Cartons with slightly bowed tops and a seam down the middle are lifted by vacuum, and this soft layer seals the gripper to them. It covers a flat plate, 400 x 280 mm with 15 mm corners, which has 34 air orifices. From the centre these lie on a grid of 8 by 5, 46 mm apart lengthwise and 50 across, less the six within 64 mm of the centre. Four screw heads, 10 mm across, pass through on an 88 mm circle at 45°. At 35 kPa the grip must be at least twice the 541 N that a 15 kg carton needs in the fastest swing. The smallest carton leaves half the orifices uncovered. One goes on each of 100 grippers a year.

Grip is pressure times open area, so the holes should be as large as the grid allows. At 36 mm across, 34 holes give 34 × 1018 × 0.035 = 1211 N, which is 2.2 times the need. At 30 mm they would give only 841 N.

The holes leave strips of foam 10 mm wide along the rows and 14 mm between them. Each hole seals on its own, so one that lies off the carton does not open its neighbours. The foam outside the holes is at least 21 mm wide.

I make the layer 15 mm thick, so that it can follow the bow and the seam. Under full vacuum it bears about 1211 / 77,000 = 0.016 MPa, which is gentle on a carton.

It is cut from adhesive-backed sheet and pressed onto the plate, so a worn one can be peeled off and replaced. Four 11 mm holes let the screw heads and their key through.

The model, in build123d:

```python
"""Foam pad."""

from math import cos, hypot, radians, sin
from build123d import *

COUNTERBORE = {3: 6.5, 4: 8, 5: 10, 6: 11, 8: 15}
TOOL_ANGLES = (45, 135, 225, 315)
STEM_PCD = 88
GRIPPER_L = 400
GRIPPER_W = 280
GRIPPER_CORNER = 15
GRIPPER_ISLAND = 112
POCKET_CORNER = 9
FOAM_T = 15
FOAM_HOLE = 36
SUCTION_GRID = (8, 5, 46, 50)  # columns, rows and their distances
ON_BASE = (Align.CENTER, Align.CENTER, Align.MIN)


def polar(r, angle, z=0.0):
    return Vector(r * cos(radians(angle)), r * sin(radians(angle)), z)


def circle_of(pcd, angles, z=0.0):
    return [polar(pcd / 2, a, z) for a in angles]


def holes(places, d, depth, way=(0, 0, -1)):
    """Holes from these places on the surface, drilled along way."""
    with Locations(*[Plane(origin=p, z_dir=way) for p in places]):
        Cylinder(d / 2, depth, align=ON_BASE, mode=Mode.SUBTRACT)


def gripper_outline(inset=0.0):
    with BuildSketch() as face:
        RectangleRounded(GRIPPER_L - 2 * inset, GRIPPER_W - 2 * inset, max(GRIPPER_CORNER - inset, POCKET_CORNER))
    return face.sketch


STEM_SCREWS = circle_of(STEM_PCD, TOOL_ANGLES)  # reached through pad and plate, so that the gripper comes off whole


def suction_places():
    columns, rows, dx, dy = SUCTION_GRID
    grid = [((i - (columns - 1) / 2) * dx, (k - (rows - 1) / 2) * dy) for i in range(columns) for k in range(rows)]
    return [p for p in grid if hypot(*p) > GRIPPER_ISLAND / 2 + 8]


with BuildPart() as pad:
    extrude(gripper_outline(), amount=FOAM_T)
    holes(suction_places(), FOAM_HOLE, FOAM_T, (0, 0, 1))
    holes(STEM_SCREWS, COUNTERBORE[6], FOAM_T, (0, 0, 1))

result = pad.part
```
